- Job: the flat platform of a small classroom robot. It carries 5 N of boards and joins drives and caster. Pupils look through it.
- Datum: centre line over the drive axle, x towards the caster.
- Gearmotors: 18.8 wide, centred at y = ±36, tops against the underside.
- Hanging brackets on both sides of each gearmotor: 23 wide, 3 ±0.15 thick, centred at x = 18.5. The outer ones arrive from the side with their drive.
- Upper inboard nuts at x = 20.5, y = ±22, just below: spanner access.
- Tyres: inner faces at y = ±52.5, out to x = ±32.5.
- Caster, M3: (87, 0), (114, ±16), (130, 0). Its wheel trails at x = 128.
- Snap-in sockets, 10.4 x 6: (6, ±5.5).
- Cable ties for the motor leads, 2.5 wide: two holes each, 6.5 apart in y, centred at (22, ±9.5).
- Switch opening 13 x 19.4 at x = 36; driver board, M3 on a 37 square, at x = 67.
- Sensor discs: x = 0, y = ±19.
- Turning radius about the datum: 160 at most.
- Hole pattern may change yearly; 20,000 a year.

A flat sheet cut by laser takes a new hole pattern without a new tool, and clear acrylic gives the view. At 3 mm, 5 N midway between the axle and the trailing caster wheel bends the section through the wire hole, about 72 mm wide, to at most 160 / 108 = 1.5 MPa.

The deck is 97 wide between the tyres, 4 mm clear of each, and 108 beyond x = 53. It ends in a rounded tip at x = 141, inside the turning radius.

The bracket slots are 23.2 x 3.3, so the thickest sheet still enters. The outer slots break through the edge, which lets a drive slide in sideways. Between each pair stands a tongue 18.88 wide, 0.04 proud of the gearmotor on each side, so that the brackets clamp on the deck. Windows of 14 x 6.5 open over the upper nuts for a spanner. At a sharp corner of the bracket slots, nut windows or socket openings a fall could start a crack. Each of their 24 inner corners (12, 4 and 8) therefore has a round relief 1 mm across, centred on the corner; a plain radius of 0.5 would foul the square edges of the clamped brackets by 0.14 mm and of the sockets by 0.07. The thinnest web beside a relief is 1.9 mm, at the slot for the sensor disc.

The part in CadQuery (millimetres):

```python
"""Deck."""

from math import cos, radians, sin
import cadquery as cq

M3_HOLE = 3.2
BOX_T = 18.8
MOUNT_X = 20.5
DECK_T = 3
SHEET_SCATTER = 0.15  # extruded acrylic to ISO 7823-2 keeps its thickness within 5%
DECK_TAIL, DECK_TAIL_CORNER, DECK_SHOULDER, DECK_TIP = -21, -14.5, 53, 141
DECK_WAIST, DECK_W, DECK_TIP_R, DECK_CORNER_R = 97, 108, 64, 42
GEARBOX_Y = 36
CUT_PLAY, SLOT_PLAY = 0.2, 2 * SHEET_SCATTER  # along a slot and across it
DECK_PINCH = 0.04  # the deck stands so much proud of the gearbox on each side, and the bolts clamp the brackets on it
BRACKET_X = 18.5
BRACKET_W = 23
NUT_WINDOW = (14, 6.5)  # a spanner goes down through it to each upper nut
RELIEF_D = 1  # centred on the inner corners of slots, windows and sockets, so that no crack starts there and square edges still enter
BOARD_SCREWS = [(-14, -12), (88, 26)]  # two spare screws for the user's boards
ENCODER_Y, ENCODER_SLOT, ENCODER_WINDOW = 19, (14, 4), (7, 15)
SWITCH_X, SWITCH_OPENING = 36, (13, 19.4)
WIRE_HOLE_X, WIRE_HOLE_D, DRIVER_PITCH = 67, 20, 37  # the 43 mm board begins 2 beyond the switch's rim
TIE_SLOT_X, TIE_SLOT_Y, TIE_SLOT_PITCH, TIE_SLOTS, TIE_SLOT = 80, 43, 10, 3, (4, 8)
SENSOR_ARC_INSET, SENSOR_ANGLES = 6, (-33, -22, -11, 11, 22, 33)
SPARE_HOLES = [(62, 43), (66, 30), (102, 30)]
SOCKET_X = 6
SOCKET_Y = 5.5
SOCKET_L = 10.4
SOCKET_W = 6
TIE_X = 22
TIE_Y = 9.5
TIE_HOLE_PITCH = 6.5
SWIVEL_X = 114
STANDOFF_RING_R = 16
STANDOFF_AHEAD = 27
STANDOFFS = [(-STANDOFF_AHEAD, 0), (0, -STANDOFF_RING_R), (0, STANDOFF_RING_R), (STANDOFF_RING_R, 0)]  # one ahead of the swivel, two abreast, one behind


def polar(radius, angle):
    return cq.Vector(radius * cos(radians(angle)), radius * sin(radians(angle)))


def both(x, y):
    """A place and its twin across the centre line."""
    return [(x, y), (x, -y)]


def rounded_openings(places, size, radius):
    """Cutters for openings with rounded corners."""
    return cq.Workplane("XY").pushPoints(places).rect(*size).extrude(DECK_T).edges("|Z").fillet(radius)


tip_centre = DECK_TIP - DECK_TIP_R
slot_w = DECK_T + SLOT_PLAY
slot_y = (BOX_T + slot_w) / 2 + DECK_PINCH

# The rounded front corners touch the sides at side_end and the tip's arc at (tip_x, tip_y)
corner_y = DECK_W / 2 - DECK_CORNER_R
corner_reach = DECK_TIP_R - DECK_CORNER_R
corner_dx = (corner_reach**2 - corner_y**2) ** 0.5
side_end = tip_centre + corner_dx
tip_x = tip_centre + corner_dx * DECK_TIP_R / corner_reach
tip_y = corner_y * DECK_TIP_R / corner_reach

deck = (
    cq.Workplane("XY")
    .moveTo(DECK_TAIL_CORNER, DECK_WAIST / 2)
    .lineTo(DECK_SHOULDER, DECK_WAIST / 2)
    .lineTo(DECK_SHOULDER, DECK_W / 2)
    .lineTo(side_end, DECK_W / 2)
    .tangentArcPoint((tip_x, tip_y), relative=False)
    .threePointArc((DECK_TIP, 0), (tip_x, -tip_y))
    .tangentArcPoint((side_end, -DECK_W / 2), relative=False)
    .lineTo(DECK_SHOULDER, -DECK_W / 2)
    .lineTo(DECK_SHOULDER, -DECK_WAIST / 2)
    .lineTo(DECK_TAIL_CORNER, -DECK_WAIST / 2)
    .threePointArc((DECK_TAIL, 0), (DECK_TAIL_CORNER, DECK_WAIST / 2))
    .close()
    .extrude(DECK_T)
    .edges("|Z")
    .filter(lambda edge: edge.Center().x < DECK_SHOULDER + 1)
    .fillet(2)
)

deck = (
    deck
    .pushPoints(both(BRACKET_X, GEARBOX_Y + slot_y) + both(BRACKET_X, GEARBOX_Y - slot_y))  # the outer two are open, and take their brackets from the side
    .rect(BRACKET_W + CUT_PLAY, slot_w)
    .cutBlind(DECK_T)
    .pushPoints(both(MOUNT_X, GEARBOX_Y - DECK_T - (BOX_T + NUT_WINDOW[1]) / 2))
    .rect(*NUT_WINDOW)
    .cutBlind(DECK_T)
    .cut(rounded_openings(both(0, ENCODER_Y), ENCODER_SLOT, 1))
    .cut(rounded_openings(both(0, ENCODER_Y), ENCODER_WINDOW, 1))
    .pushPoints(both(SOCKET_X, SOCKET_Y))
    .rect(SOCKET_L + CUT_PLAY, SOCKET_W + CUT_PLAY)
    .cutBlind(DECK_T)
)

# Middle, length and y of each cut side that ends in two inner corners; an outer slot has none at the deck's edge, nor a window where it runs into its slot
cut_sides = [(BRACKET_X, BRACKET_W + CUT_PLAY, GEARBOX_Y + y) for y in (-slot_y - slot_w / 2, -slot_y + slot_w / 2, slot_y - slot_w / 2)]
cut_sides += [(MOUNT_X, NUT_WINDOW[0], GEARBOX_Y - DECK_T - BOX_T / 2 - NUT_WINDOW[1])]
cut_sides += [(SOCKET_X, SOCKET_L + CUT_PLAY, SOCKET_Y + hand * (SOCKET_W + CUT_PLAY) / 2) for hand in (-1, 1)]
reliefs = [place for x, length, y in cut_sides for end in (-1, 1) for place in both(x + end * length / 2, y)]
deck = deck.pushPoints(reliefs).circle(RELIEF_D / 2).cutBlind(DECK_T)

tie_slots = [place for i in range(TIE_SLOTS) for place in both(TIE_SLOT_X + (i - (TIE_SLOTS - 1) / 2) * TIE_SLOT_PITCH, TIE_SLOT_Y)]
deck = (
    deck
    .cut(rounded_openings([(SWITCH_X, 0)], SWITCH_OPENING, 0.4))  # takes a 21 x 15 rocker switch
    .pushPoints([(WIRE_HOLE_X, 0)])
    .circle(WIRE_HOLE_D / 2)
    .cutBlind(DECK_T)
    .cut(rounded_openings(tie_slots, TIE_SLOT, 1))
)

holes = [place for end in (-1, 1) for place in both(WIRE_HOLE_X + end * DRIVER_PITCH / 2, DRIVER_PITCH / 2)]  # takes an L298N driver board
holes += [(SWIVEL_X + x, y) for x, y in STANDOFFS]
holes += [place for hole in BOARD_SCREWS + SPARE_HOLES for place in both(*hole)]
holes += [place for hand in (-1, 1) for place in both(TIE_X, TIE_Y + hand * TIE_HOLE_PITCH / 2)]
holes += [polar(DECK_TIP_R - SENSOR_ARC_INSET, angle) + cq.Vector(tip_centre, 0) for angle in SENSOR_ANGLES]
deck = deck.pushPoints(holes).circle(M3_HOLE / 2).cutBlind(DECK_T)

result = deck
```
